A welded machine base, 4,950 x 3,200 mm, needs its deck closed outside the middle strip, which ends 600 mm from the centre line. Four of these pieces do it, one per quarter, so twelve are needed a year. Measured from the base's centre, each covers x from 0 to 2,475 and y from 600 to 1,600, and lies on box beams centred at y = 600 and 1,250 and on the outer frame, whose corner is cut 38.1 mm at 45°. A lifting eye M36 passes through at (2,398.8, 1,536.5) into a block below and lifts about 20 kN. One M20 pedestal screw holds at (231.8, 713.3), and one M12 screw of a centring block at (32, 868). The base stands indoors.

The plate has to close a quarter of the deck and hold two screws without nuts, since its underside is out of reach once the base stands. I use S235 plate 25.4 mm thick, plasma cut, drilled and tapped. That thickness gives the M20 screw 1.27 diameters of thread and is ample for the M12.

The eye only passes through, in a 39 mm hole, because its thread is in the block below. The outer corner is cut 38.1 mm at 45° to finish flush with the frame.

Every hole goes straight through and no face is special. The same plate therefore serves all four quarters: two lie one way up and two are turned over, so no left and right versions are needed.

The model, in OpenSCAD:

```openscad
// Outer deck.

$fn = 96;

T25 = 25.4;
T38 = 38.1;
CLEAR_36 = 39;  // ISO 273, medium
BASE_L = 4950;
BASE_W = 3200;
DECK_SEAM = 600;
BASE_IN_X = BASE_L / 2 - T38;
BASE_IN_Y = BASE_W / 2 - T25;
EYE_BLOCK = 76.2;
EYE_AT = [BASE_IN_X - EYE_BLOCK / 2, BASE_IN_Y - EYE_BLOCK / 2];
PEDESTAL_PCD = 1500;
PEDESTAL_BOLTS = 10;
BLOCK_SCREWS = [[-32, 0], [32, 0]];
CENTRING_R = 868;

function polar(r, angle) = [r * cos(angle), r * sin(angle)];

// Evenly spaced points; the first lies so many steps from the x axis.
function circle_of(pcd, count, first = 0.5) =
    [for (k = [0 : count - 1]) polar(pcd / 2, 360 * (k + first) / count)];

// Plain holes, or tapped ones at their major diameter, so deep to both sides of a plane.
module holes(d, points, deep = 400) {
    for (p = points)
        translate(p)
            cylinder(d = d, h = 2 * deep, center = true);
}

PEDESTAL_SCREWS = circle_of(PEDESTAL_PCD, PEDESTAL_BOLTS, 0);

x = BASE_L / 2;
y = BASE_W / 2;

module deck() {
    difference() {
        linear_extrude(height = T25, center = true)
            polygon([[0, DECK_SEAM], [x, DECK_SEAM], [x, y - T38], [x - T38, y], [0, y]]);
        holes(CLEAR_36, [EYE_AT]);
        holes(20, [for (p = PEDESTAL_SCREWS) if (p[0] > 0 && p[1] > DECK_SEAM) p]);
        holes(12, [[BLOCK_SCREWS[1][0], CENTRING_R]]);
    }
}

deck();
```
